At the tail of a small load carrier, two upright struts with 608 mm between them stand out from the hull's end wall, and this panel joins them and carries two lashing rings. Measured from the wall and from the panel's lower edge, the struts' front edges are 57 mm out at the bottom and 43 mm out at a height of 155 mm; the rings' welded feet sit 262 mm either side of the middle and 81 mm up the face, and each ring is pulled with 1 kN. A cable drops through a 25 mm grommet in the top, 125 mm from the middle and 25 mm from the wall. The panel faces mud and rain, and 30 are built a year.

A flat plate 608 mm long would flex under the rings. Folding the top and bottom edges back to the hull's wall makes a shallow channel that is stiff along its length and covers the space behind it. With that shape, 2 mm S235 is enough for the panel itself, though the rings' feet need backing plates.

The face leans 5° to follow the struts, so the lower flange is 57 mm deep and the upper one 43 mm. The ends are plain cuts that butt against the struts for welding. The grommet's hole is in the upper flange. Its edge is only 2 mm from the start of the bend, where a hole cut in the flat sheet would be pulled out of round, so it is cut with a hole saw after folding.

The face also has four crosses of 3 mm slits, each slit 104 mm long. They are laser-cut, and their front edges are broken by 0.5 mm so that they don't cut hands or webbing.

Rain and mud get in through the slits and the grommet, and on a level lower flange without drains they would lie in the channel and rust it. The lower flange therefore has two 12 mm holes, 270 mm either side of the middle and 30 mm from the wall. Their edges are 17 mm from the start of the bend, so they are laser-cut in the flat sheet with the slits.

CAD program (CadQuery, mm):

```python
"""End panel, placed as on the carrier: x runs to the right from the middle as one faces the panel, and z up from the ground.

The hull's wall is at y = -635 with the panel's face toward -y, and the panel's lower edge is at z = 415.
"""

import math
import cadquery as cq

HULL_L = 1270
EDGE_BREAK = 0.5  # on the cut edges that a hand or a strap meets
END_Y = HULL_L / 2
FRAME_W = 620
STRUT_T = 6
PANEL_BOTTOM, PANEL_TOP, PANEL_Y, PANEL_LEAN, PANEL_T = 415, 570, -692, 5, 2
PANEL_W = FRAME_W - 2 * STRUT_T
SLITS, SLIT_PITCH, SLIT_L, SLIT_W, SLIT_ANGLE, SLIT_UP = 4, 100, 104, 3, 47, 70
GROMMET_HOLE = 25
GLAND_X = 125
LOOP_Y = -660
DRAIN_HOLE, DRAIN_X, DRAIN_Y = 12, 270, -665  # in the lower flange
LEAN = math.radians(PANEL_LEAN)
PANEL = cq.Plane(origin=(0, PANEL_Y, PANEL_BOTTOM), xDir=(1, 0, 0), normal=(0, -math.cos(LEAN), math.sin(LEAN)))


def folded(inset):
    """The block within the panel's outside less the inset, with its bends rounded to suit."""
    bottom, top = PANEL_BOTTOM + inset, PANEL_TOP - inset
    front_y = PANEL_Y + inset / math.cos(LEAN)
    bottom_y = front_y + (bottom - PANEL_BOTTOM) * math.tan(LEAN)
    top_y = front_y + (top - PANEL_BOTTOM) * math.tan(LEAN)
    return (
        cq.Workplane("YZ")
        .polyline([(-END_Y, top), (top_y, top), (bottom_y, bottom), (-END_Y, bottom)])
        .close()
        .extrude(PANEL_W / 2, both=True)
        .edges("|X and (not >Y)")
        .fillet(2 * PANEL_T - inset)
    )


def end_panel_blank():
    panel = folded(0).cut(folded(PANEL_T))
    for angle in (SLIT_ANGLE, -SLIT_ANGLE):
        panel = panel.cut(
            cq.Workplane(PANEL)
            .center(0, SLIT_UP)
            .rarray(SLIT_PITCH, 1, SLITS, 1)
            .slot2D(SLIT_L, SLIT_W, angle)
            .extrude(-2 * PANEL_T)
        )
    grommet_hole = (
        cq.Workplane("XY", origin=(GLAND_X, LOOP_Y, PANEL_TOP))
        .circle(GROMMET_HOLE / 2)
        .extrude(-PANEL_T)
    )
    drain_holes = (
        cq.Workplane("XY", origin=(0, DRAIN_Y, PANEL_BOTTOM))
        .pushPoints([(-DRAIN_X, 0), (DRAIN_X, 0)])
        .circle(DRAIN_HOLE / 2)
        .extrude(PANEL_T)
    )
    # cut after folding, since the grommet's hole nearly meets the bend
    return panel.cut(grommet_hole).cut(drain_holes)


def slits(panel):
    """The crosses' outlines on the panel's front."""
    return panel.faces(cq.selectors.DirectionSelector(PANEL.zDir)).val().innerWires()


panel = end_panel_blank()
panel = panel.newObject([edge for slit in slits(panel) for edge in slit.Edges()]).chamfer(EDGE_BREAK)

result = panel
```
